First segment of the index finger of a prosthetic hand that a cord closes and rubber hinges open. Datum: the knuckle's pivot, x toward the tip, z out of the back, y along the axis.

- Knuckle hinge: a round end of 5.5 mm, 10 mm wide, centred at x 6, on a 2.3 mm web. It bends 45°.
- Middle joint: pivot at x 41.2, z -5.1, its frame turned 14° down. The same round end lies 6 mm short of it, on a 2.2 mm web. It bends 80°.
- At both joints the neighbour's end takes half of the bend.
- The hand's recess is 20 mm wide, with 8.4 mm corners.
- The next segment is 17.5 mm wide there, from 6.3 mm above the pivot to 12.5 mm below.
- A 1 mm cord passes 9 mm under the knuckle and 5.2 mm under the middle joint, with up to 230 N.
- Hinges must be replaceable without glue.
- 50 a year, each scaled.

The joints fix both ends, so the work lies in holding the hinges and guiding the cord. I print the segment upright in PLA, which changes size without tooling.

Each hinge end slides in sideways. Its seat is 5.4 mm across, to pinch the 5.5 mm rubber, with a blind end on one side and a 0.5 mm lip on the other. The two seats open to opposite sides. Their slots flare from 2.6 to about 3.7 mm at the end faces, so that the web can bend over its length.

Under the hinges the ends are bevelled by 22.5° and 40°, half of each bend, so that each joint closes on its neighbour at the end of its range. A straight channel, 3 mm wide, joins the two bevels at the given depths.

The taut cord turns over the palm side of the channel's mouths as the finger bends. Plain mouths would have sharp edges there, wedges of about 67° at the knuckle and 36° at the middle joint, and at 230 N the cord would cut into them and fray. So the channel's floor rounds off toward the palm on a 5 mm radius until it meets each bevel squarely, which brings the pressure under the cord to 230 / (5 × 1) = 46 MPa, below the 60 MPa or so that PLA bears. The floor also rises by 1.5 mm toward the middle joint, since a level one would let the cord run 2 mm deeper there. That leaves 1.5 mm of height for the 1 mm cord.

The mouths that face these need the same 5 mm rounds, or their own edges would take the cord's whole turn. I ask them of the designers of the hand and the next segment. Their centres lie on the bevels, 15.5 mm below the knuckle's pivot and 11.7 mm below the middle joint's, each in its joint's frame, so that the rounds meet mine when the joints close.

The neck is 17 mm wide, which leaves 1.5 mm a side in the recess, and its corners are rounded by 8 mm to follow it. Further out the segment swells to 18.5 mm.

The model, in build123d:

```python
"""Index root."""

import math
from collections import namedtuple
from build123d import *

GAP = 1.6  # between two segments, on the back
SEAT = 5.4
SEAT_LIP, SEAT_RAMP = 0.5, 1.2  # a bulb is pushed in sideways over this lip, whose square side then keeps it in
SPAN = 6  # from the pivot to the middle of a bulb
THROAT, MOUTH = 2.6, 4  # the seat's slot flares, so that the web bends over its whole length, and its cheeks keep it from kinking
FINGER_HINGE_WIDTH = 10
END_PLAY = 0.1  # at each end of a bulb
LEAD_IN = 0.4
CHANNEL = 3
CORD_TURN = 5  # radius of the channel's palm side at its mouths, where 230 N press a 1 mm cord on it with 46 MPa
FINGER_ARM, THUMB_ARM = 5.2, 10  # how far under its hinges a cord's channel runs
KNUCKLE_COVER = 3.5  # at a knuckle it runs this close to the pad, so that the knuckle leads and the finger wraps before it rolls up
Finger = namedtuple("Finger", "knuckle splay roll lengths neck widths deep recess back")
FINGERS = {
    "Index": Finger((7.5, -106.5, 43), 8.5, 0, (41.5, 27.5, 25.5), 17, (18.5, 17.5, 17, 17.5), 12.5, 20, 3.5),
    "Middle": Finger((-12.5, -99.5, 44), 9, 1.5, (45, 28.5, 26.5), 16, (17.5, 18, 17.5, 18), 12.5, 18, 2.8),
    "Ring": Finger((-32, -92.5, 39), 12.5, 3, (41.5, 27.5, 25), 14.5, (17.5, 17.5, 16.5, 17.5), 12, 17, 2.4),
    "Little": Finger((-50, -78.5, 29), 16.5, 11, (35.5, 21, 25), 13, (14.5, 15, 14, 14.5), 10.5, 14.5, 1.6),
}
FINGER_CURVE = (14, 14, 10)  # built into root, middle segment and tip
FINGER_BACK = 6.3  # from hinge to back
FINGER_RANGES = (45, 80, 45)  # the bevels on the palm side meet at these angles
ROOT_LEAN = 14  # of the root's outer face, above the hinge
ROUNDING = 0.42  # corner radius of a knuckle recess, as a share of its width, and of the root in it, as a share of its neck plus OVERRUN
FULLNESS = 0.92  # of a digit's section: 1 is nearly square
OVERRUN = 2  # a segment's skin runs this far past its pivots before its ends are cut
BACK_SWELL, PAD_SWELL = 0.3, 0.5  # the steps by which a finger swells and narrows along its length
ROOT_NECK_TO = 0.25
ROOT_FULL_AT = 0.6
RIM = 0.6  # radius round a segment's ends
BACKWARD = Rot(0, 0, 180)


def faired(rows, steps=3):
    """Sections on the cubic B-spline that the rows control, from the first row to the last."""
    first, last = ([2 * a - b for a, b in zip(*pair)] for pair in ((rows[0], rows[1]), (rows[-1], rows[-2])))
    net = [first, *rows, last]
    shares = [((1 - t) ** 3, 3 * t**3 - 6 * t**2 + 4, 3 * (t + t**2 - t**3) + 1, t**3) for t in (k / steps for k in range(steps))]
    return [[sum(s * v for s, v in zip(share, column)) / 6 for column in zip(*net[i : i + 4])] for i in range(len(rows) - 1) for share in shares] + [rows[-1]]


def section(points):
    """The flat face inside a closed B-spline."""
    with BuildLine() as outline:
        BSpline(points, range(len(points) + 1), 3, periodic=True)
    return Face(outline.wire())


def digit_skin(rows):
    """A smooth solid along x through rows of (x, width, back, pad)."""
    side = 3 / (2 + FULLNESS)
    corner = side * FULLNESS
    oval = [(-corner, -corner), (0, -side), (corner, -corner), (side, 0), (corner, corner), (0, side), (-corner, corner), (-side, 0)]
    with BuildPart() as skin:
        loft([section([(x, u * width / 2, (back + pad) / 2 + v * (back - pad) / 2) for u, v in oval]) for x, width, back, pad in faired(rows)])
    return skin.part


def tan(degrees):
    return math.tan(math.radians(degrees))


def point(frame, *xyz):
    return (frame * Pos(*xyz)).position


def joint_room(bevel, lean=0, size=30):
    """All that lies behind a segment's end: a face above the hinge, and under it a bevel that points at the pivot."""
    face = GAP / 2
    with BuildPart() as room:
        with BuildSketch(Plane.XZ):
            Polygon((-size, size), (-size, -size), (size * tan(bevel), -size), (face, -face / tan(bevel)), (face, MOUTH / 2 - LEAD_IN), (face + size * tan(lean), size), align=None)
        extrude(amount=size, both=True)
    return room.part


def side_seat(width, through=20):
    """A hinge slides into this from +y, over a lip, as far as its blind end."""
    end, radius = width / 2 + END_PLAY, SEAT / 2
    with BuildPart() as seat:
        with BuildSketch(Plane.XZ.offset(end)):
            Polygon((-GAP, MOUTH / 2), (-GAP, 0), (SPAN, 0), (SPAN, THROAT / 2), (SPAN - SEAT / 3, THROAT / 2), (0, MOUTH / 2), align=None)
            mirror(about=Plane.XZ)
        extrude(amount=-end - through)
        with BuildSketch():
            flank = [(0, -end), (radius, -end), (radius, end), (radius - SEAT_LIP, end), (radius, end + SEAT_RAMP), (radius, through), (0, through)]
            Polygon(*((SPAN - r, y) for r, y in reversed(flank)), align=None)
        revolve(axis=Axis((SPAN, 0, 0), (0, 1, 0)))
    return seat.part


def chord(k):
    """From a segment's inner joint to its own centre line."""
    return Rot(0, FINGER_CURVE[k] / 2, 0)


def reach(finger, k):
    """From a segment's inner joint to its outer one."""
    return chord(k) * Pos(finger.lengths[k], 0, 0) * chord(k)


def cord_arms(digit):
    """How far under each of a digit's joints its channel runs."""
    return [THUMB_ARM] * 2 if digit == "Thumb" else [FINGERS[digit].deep - KNUCKLE_COVER, FINGER_ARM, FINGER_ARM]


def rims(segment):
    """The edges in which a segment's skin meets its ends."""
    skin = segment.faces().filter_by(GeomType.BSPLINE).edges()
    return [edge for edge in segment.faces().filter_by(GeomType.PLANE).edges() if edge in skin]


def channel_mouths(outer, bevels, arms):
    """Where a segment's channel opens in its two bevels."""
    return Vector(arms[0] * tan(bevels[0]), 0, -arms[0]), point(outer, -arms[1] * tan(bevels[1]), 0, -arms[1])


def cord_channel(outer, bevels, arms):
    """A passage from bevel to bevel, whose floor rounds off toward the palm until it meets each of them squarely."""
    start, end = channel_mouths(outer, bevels, arms)
    near, far = channel_mouths(outer, bevels, [arm + CHANNEL / 2 + CORD_TURN for arm in arms])  # the rounds' centres
    rise = math.degrees(math.atan2(far.Z - near.Z, far.X - near.X))
    with BuildPart() as channel:
        with BuildSketch(Plane.XZ):
            with BuildLine():
                near_round = CenterArc((near.X, near.Z), CORD_TURN, rise + 90, 90)
                far_round = CenterArc((far.X, far.Z), CORD_TURN, rise, 90)
                Line(near_round @ 0, far_round @ 1)
                Polyline(near_round @ 1, (start.X - CHANNEL, start.Z + CHANNEL / 2), (end.X + CHANNEL, end.Z + CHANNEL / 2), far_round @ 0)
            make_face()
        extrude(amount=CHANNEL / 2, both=True)
    return channel.part


def link(skin, outer, bevels, hinge_width, arms, lean=0):
    """A segment with a hinge at each end and the cord's channel between them."""
    with BuildPart() as segment:
        add(skin)
        add(joint_room(bevels[0]), mode=Mode.SUBTRACT)
        add(joint_room(bevels[1], lean).moved(outer * BACKWARD), mode=Mode.SUBTRACT)
        fillet(rims(segment), RIM)
        add(side_seat(hinge_width), mode=Mode.SUBTRACT)
        add(side_seat(hinge_width).moved(outer * BACKWARD), mode=Mode.SUBTRACT)
        add(cord_channel(outer, bevels, arms), mode=Mode.SUBTRACT)
    return segment.part


name = "Index"

finger = FINGERS[name]
length, width, pad = finger.lengths[0], finger.widths[0], -finger.deep
rows = [
    (-OVERRUN, finger.neck, FINGER_BACK, pad + PAD_SWELL),
    (ROOT_NECK_TO * length, finger.neck, FINGER_BACK + BACK_SWELL, pad - PAD_SWELL),
    (ROOT_FULL_AT * length, width, FINGER_BACK + BACK_SWELL, pad - 2 * PAD_SWELL),
    (length + OVERRUN, width, FINGER_BACK, pad),
]
across = finger.neck + OVERRUN
with BuildPart() as skin:
    add(digit_skin(rows).moved(chord(0)))
    with BuildSketch():  # the corners that lie in the recess are rounded
        Rectangle(2 * ROUNDING * across, 2 * across)
        with Locations((GAP / 4 + across, 0)):
            RectangleRounded(2 * across, across, ROUNDING * across, mode=Mode.SUBTRACT)
    extrude(amount=across, both=True, mode=Mode.SUBTRACT)

result = link(skin.part, reach(finger, 0), (FINGER_RANGES[0] / 2, FINGER_RANGES[1] / 2), FINGER_HINGE_WIDTH, cord_arms(name)[:2], ROOT_LEAN)
```
